Please design the pressure body of a 5/8 in refrigeration ball valve, 50,000 a year. Positions in mm from the ball's centre, x along the pipe, z up the stem.

- Ball 24 across. Seat 22.9 across, from x = 7.3 to 11.3; its back must lie within 0.02 of true from the sleeve's shoulder.
- Copper tube, 15.88 outside, starts at x = 13. Passage 13.
- Sleeve, M27 x 1, enters from -x, shoulder at -16.8, 30.5 across. Both joints permanently gas-tight.
- Stem, 24.7 long, 7.94 across, with two 5.5 x 1.5 O-rings at z = 19 and 23, enters from inside. Its 12 mm washer bears at z = 14.2. A cross pin, 2.5 x 12, centred at z = 27.45, lies along x when shut and turns anticlockwise, seen from above, to open; it needs stops 90 degrees apart for 6 N m.
- Cap: M14 x 1, seat at z = 18.5, with a 12 x 1.5 O-ring in its 14.5 bore.
- Panel at z = -17.4, two M3 screws 20 apart across the pipe.

45 bar, 67.5 at test, outdoors.

Barrel, neck and foot point three ways, so I hot forge them as one piece in brass CW617N instead of cutting a block. The dies part through barrel and neck, with 3 degrees of draft and at least 1 mm of stock on machined faces.

The chamber is 26 mm across, so the 24.7 mm stem can stand upright in it and rise into the 8 mm neck bore. Weld face, M27 thread and seat pocket are cut in one chucking to hold the 0.02 mm. A land turned to 30.5 mm matches the sleeve for a weld. It leaves 1.75 mm over the thread: 6.75 × 28.75 / 3.5 = 55 MPa at test.

The tube's socket is 16 mm, a 0.06 mm braze gap each side. Two notches in the neck's top stop both ends of the pin, so the torque arrives as a couple. A 12 mm groove squeezes the cap's O-ring by 17 per cent. The M3 holes stay 1.8 mm clear of the chamber.

CAD program (CadQuery, mm):

```python
"""Body."""

from math import cos, radians, sin, tan
import cadquery as cq

STOCK, DRAFT, BLEND, CHAMFER = 1, 3, 0.8, 0.4
BORE = 13  # through ball, body and sleeve
BRAZE_D, STUB_START = 16, 13  # the socket for the copper tube, here called the stub
POCKET_D = 23
SEAT_FACE = 7.3
SEAT_BACK = 11.3
BARREL_D, SHOULDER_D, BOSS_D = 31.5, 27.8, 23.2
SEAM, SHOULDER_END, BOSS_END = -16.8, 15, 20.5
TAPER_START, TAPER_END, TAPER_BLEND = 3.5, 9.5, 4
NECK_D, NECK_SEAT = 18.5, 18.5
FOOT_L, FOOT_W, FOOT_TAPER, AXIS_HEIGHT = 25.4, 5, 3, 17.4  # the sole stands clear of the weld bead
SLEEVE_THREAD = 27
CAP_THREAD = 14
THREAD_END, CHAMBER_D, CHAMBER_END = -6.5, 26, 6
SEAL_ROOT, STOP_D, STOP_FLOOR, NECK_TOP = 12, 12.7, 26, 28.5
STEM_BORE, RECESS_D, RECESS_TOP = 8, 12.4, 14.2
MOUNT_THREAD, MOUNT_DRILL, MOUNT_SPAN, MOUNT_TAPPED, MOUNT_DRILLED = 3, 2.5, 20, 4.5, 5.5  # M3
BEAD_W = 5
LAND_D = 30.5  # turned clean on body and sleeve under the bead
LAND_END = SEAM + BEAD_W / 2
GROOVE_W = 2
PIN_D = 2.5


def slope(degrees):
    return tan(radians(degrees))


def near(p, q):
    """Selects the vertex that lies nearest to each point."""
    return cq.selectors.NearestToPointSelector(p) + cq.selectors.NearestToPointSelector(q)


def make_barrel():
    """Weld land, barrel, shoulder and boss, turned about the x axis."""
    step = [(SHOULDER_END + BLEND, BOSS_D / 2), (SHOULDER_END, SHOULDER_D / 2)]
    taper = [(TAPER_END, SHOULDER_D / 2), (TAPER_START, BARREL_D / 2)]
    land = [(LAND_END, BARREL_D / 2), (LAND_END, LAND_D / 2), (SEAM, LAND_D / 2)]
    boss = [(BOSS_END, BOSS_D / 2 - CHAMFER), (BOSS_END - CHAMFER, BOSS_D / 2)]
    profile = (
        cq.Sketch()
        .polygon([(SEAM, 0), (BOSS_END, 0), *boss, *step, *taper, *land, (SEAM, 0)])
        .vertices(near(*step)).fillet(BLEND)
        .reset()
        .vertices(near(*taper)).fillet(TAPER_BLEND)
    )
    return cq.Workplane("XY").placeSketch(profile).revolve(360, (0, 0), (1, 0))


def make_neck():
    """Neck with the cap's seat, seal groove, cap thread and stop collar."""
    lead = (CAP_THREAD - STOP_D) / 2
    return (
        cq.Workplane("XZ")
        .polyline([
            (0, 0), (NECK_D / 2, 0), (NECK_D / 2, NECK_SEAT - CHAMFER), (NECK_D / 2 - CHAMFER, NECK_SEAT),
            (SEAL_ROOT / 2, NECK_SEAT), (SEAL_ROOT / 2, NECK_SEAT + GROOVE_W),
            (CAP_THREAD / 2, NECK_SEAT + GROOVE_W), (CAP_THREAD / 2, STOP_FLOOR - lead),
            (STOP_D / 2, STOP_FLOOR), (STOP_D / 2, NECK_TOP), (0, NECK_TOP),
        ])
        .close()
        .revolve(360, (0, 0), (0, 1))
    )


def make_foot():
    """The foot, with stock under the sole."""
    x = FOOT_W / 2 * cos(radians(2 * DRAFT))
    y = (FOOT_L - FOOT_W) / 2 + FOOT_W / 2 * sin(radians(2 * DRAFT))
    waist = x + y * slope(DRAFT)  # the sides are arcs tangent to the toes
    return (
        cq.Workplane("XY", origin=(0, 0, -AXIS_HEIGHT - 2 * STOCK))
        .moveTo(x, y)
        .threePointArc((0, FOOT_L / 2), (-x, y))
        .threePointArc((-waist, 0), (-x, -y))
        .threePointArc((0, -FOOT_L / 2), (x, -y))
        .threePointArc((waist, 0), (x, y))
        .close()
        .extrude(AXIS_HEIGHT, taper=-FOOT_TAPER)
    )


# Barrel, neck and foot, blended where they meet
neck_root = cq.selectors.BoxSelector((-NECK_D, -NECK_D, 10), (NECK_D, NECK_D, NECK_SEAT - 1), boundingbox=True)
foot_root = cq.selectors.BoxSelector((-FOOT_W, -FOOT_L, -AXIS_HEIGHT), (FOOT_W, FOOT_L, -5), boundingbox=True)
body = make_barrel().union(make_neck()).edges(neck_root).fillet(BLEND)
body = body.union(make_foot()).edges(foot_root).fillet(BLEND)

# The sole is milled flat
body = body.cut(cq.Workplane("XY", origin=(0, 0, -AXIS_HEIGHT)).rect(2 * FOOT_L, 2 * FOOT_L).extrude(-3 * STOCK))

# sleeve thread, ball chamber, seat pocket and stub socket
chamber = (
    cq.Workplane("XY")
    .polyline([
        (SEAM, 0), (BOSS_END, 0), (BOSS_END, BRAZE_D / 2), (STUB_START, BRAZE_D / 2), (STUB_START, BORE / 2),
        (SEAT_BACK, BORE / 2), (SEAT_BACK, POCKET_D / 2), (SEAT_FACE, POCKET_D / 2), (CHAMBER_END, CHAMBER_D / 2),
        (THREAD_END, CHAMBER_D / 2), (THREAD_END, SLEEVE_THREAD / 2), (SEAM, SLEEVE_THREAD / 2),
    ])
    .close()
    .revolve(360, (0, 0), (1, 0))
)

# Recess and stem bore
stem_bore = (
    cq.Workplane("XZ")
    .polyline([
        (0, 0), (RECESS_D / 2, 0), (RECESS_D / 2, RECESS_TOP),
        (STEM_BORE / 2 + CHAMFER, RECESS_TOP), (STEM_BORE / 2, RECESS_TOP + 2 * CHAMFER),  # lead-in for the O-rings
        (STEM_BORE / 2, NECK_TOP + STOCK), (0, NECK_TOP + STOCK),
    ])
    .close()
    .revolve(360, (0, 0), (0, 1))
)
body = body.cut(chamber).cut(stem_bore)

# two notches, in which the stop pin swings 90 degrees
notch = (
    cq.Workplane("XY", origin=(-PIN_D / 2, -PIN_D / 2, STOP_FLOOR))
    .rect(STOP_D, STOP_D, centered=False)
    .extrude(NECK_TOP - STOP_FLOOR)
)
body = body.cut(notch).cut(notch.rotate((0, 0, 0), (0, 0, 1), 180))

# Mounting holes in the sole
mounts = cq.Workplane("XY", origin=(0, 0, -AXIS_HEIGHT)).pushPoints([(0, -MOUNT_SPAN / 2), (0, MOUNT_SPAN / 2)])
tapped = mounts.circle(MOUNT_THREAD / 2).extrude(MOUNT_TAPPED)
drilled = (
    cq.Workplane("XY", origin=(0, 0, -AXIS_HEIGHT))
    .pushPoints([(0, -MOUNT_SPAN / 2), (0, MOUNT_SPAN / 2)])
    .circle(MOUNT_DRILL / 2)
    .extrude(MOUNT_DRILLED)
)

result = body.cut(tapped).cut(drilled)
```
